Where a 3 mm fibre cable leaves its metal plug, a sideways tug would kink it. Design the strain relief. x is along the cable, 0 at the plug's cage stop, negative toward the cable; sizes in mm.
- The plug's rear wall, x −9 to −8, has a 5 mm hole that closes round the part in two halves. Inside is free to 6.2 across, up to x −6.
- The part must not pull out of the wall.
- A hexagonal metal crimp ring, 3.6 across flats, lies on the cable from x −12 forward.
- A pull tab passes over it: stay within 3 mm of the cable's axis behind x −30, and within 3.5 before that.
- End before x −60.
- The cable should not bend tighter than 30 mm radius.
- 0 to 70 °C; 400,000 a year. It can be threaded on before the plug is fitted.

The wall closes in halves, so the part can simply be trapped: a neck 5 mm across in the hole, with a 6 mm flange 1 mm thick inside. TPE, injection moulded, is soft enough to bend with the cable and to stretch over the crimp ring. The ring's corners measure 4.16 against a bore of 3.8, so the boot grips it, and the ring keeps the flange from folding. Behind the ring the bore drops to 3.1 for the cable. Two core pins meet at that step.

Outside, it runs 6.2 across, then tapers from x −21 to 4.7 at x −47.5, so stiffness fades toward the tip. Five round grooves and then four pairs of slots, each turned 90° from the last, loosen it further. The slots are 0.3 wide and leave 1.8 wide webs.

Slots as wide as the grooves, 0.8, would shut only at about 17 mm radius, and the 30 mm wish would be missed under a hard side pull. Hence the 0.3. Slots that face the same way stand 5.4 apart, and the skin at the last is 2.45 from the axis, so they shut at 5.4 × 2.45 / 0.3 = 44 mm or more. Under a pull midway between the two ways both sets close together, at 44 / √2 = 31 mm. That needs thinner mould blades, but at under 2 deep, steel 0.3 thick will do. The grooves don't hold the 30 mm, for they shut only at about 10; there the TPE's stiffness must. So bend the first mouldings, on their cable, with the hardest side pull the buyer expects, and if the grooved part goes below 30 mm, take a harder TPE.

The model, in FreeCAD:

```python
"""Boot. About the x axis."""

import FreeCAD as App
import Part
from FreeCAD import Vector

HEAD = 9
END_WALL = 1
FIT = 0.1
CABLE_D = 3
BOOT_D, BOOT_TIP_D, BOOT_TAPER, BOOT_END = 6.2, 4.7, -21, -47.5
RIB_X, RIB_PITCH, RIB_GAP, GROOVES, SLOT_GAP, SLOTS = -22.5, 2.7, 0.8, 5, 0.3, 4
BOOT_NECK, BOOT_FLANGE, BOOT_BORE, BOOT_WEB = 5, 6, 3.8, 1.8
RING_X = -12
REAR_WALL = END_WALL - HEAD
ORIGIN, AXIS = Vector(0, 0, 0), Vector(1, 0, 0)


def rod(diameter, start, end):
    """A cylinder along x."""
    return Part.makeCylinder(diameter / 2, end - start, Vector(start, 0, 0), AXIS)


BOOT_FRONT = REAR_WALL + FIT + 1
BOOT_CABLE_BORE, BOOT_STEP = CABLE_D + 0.1, RING_X - 0.5

back, neck = -HEAD - FIT, REAR_WALL + FIT
points = [
    (BOOT_END, 0), (BOOT_FRONT, 0), (BOOT_FRONT, BOOT_FLANGE / 2), (neck, BOOT_FLANGE / 2), (neck, BOOT_NECK / 2), (back, BOOT_NECK / 2),
    (back, BOOT_D / 2), (BOOT_TAPER, BOOT_D / 2), (BOOT_END, BOOT_TIP_D / 2),
]
profile = Part.makePolygon([Vector(x, y, 0) for x, y in points + points[:1]])
boot = Part.Face(profile).revolve(ORIGIN, AXIS, 360)
for k in range(GROOVES):
    x = RIB_X - k * RIB_PITCH
    skin = (BOOT_D - (BOOT_D - BOOT_TIP_D) * (x - BOOT_TAPER) / (BOOT_END - BOOT_TAPER)) / 2
    circle = Part.Circle(Vector(x, skin, 0), Vector(0, 0, 1), RIB_GAP / 2)
    groove = Part.Face(Part.Wire(circle.toShape())).revolve(ORIGIN, AXIS, 360)
    boot = boot.cut(groove)

# Its front is pushed over the crimp ring, which carries it and keeps its flange from folding
boot = boot.cut(rod(BOOT_CABLE_BORE, BOOT_END, BOOT_STEP))
boot = boot.cut(rod(BOOT_BORE, BOOT_STEP, BOOT_FRONT))

# Crossed pairs of slots let the tip bend, and shut before its radius falls below 30
for k in range(SLOTS):
    x = RIB_X - (GROOVES + k) * RIB_PITCH
    y = (BOOT_D + BOOT_WEB) / 2
    for side in (-y, y):
        corner = Vector(x - SLOT_GAP / 2, side - BOOT_D / 2, -BOOT_D / 2)
        slot = Part.makeBox(SLOT_GAP, BOOT_D, BOOT_D, corner)
        boot = boot.cut(slot.rotated(ORIGIN, AXIS, 90 * k))

result = boot
Part.show(result)
```
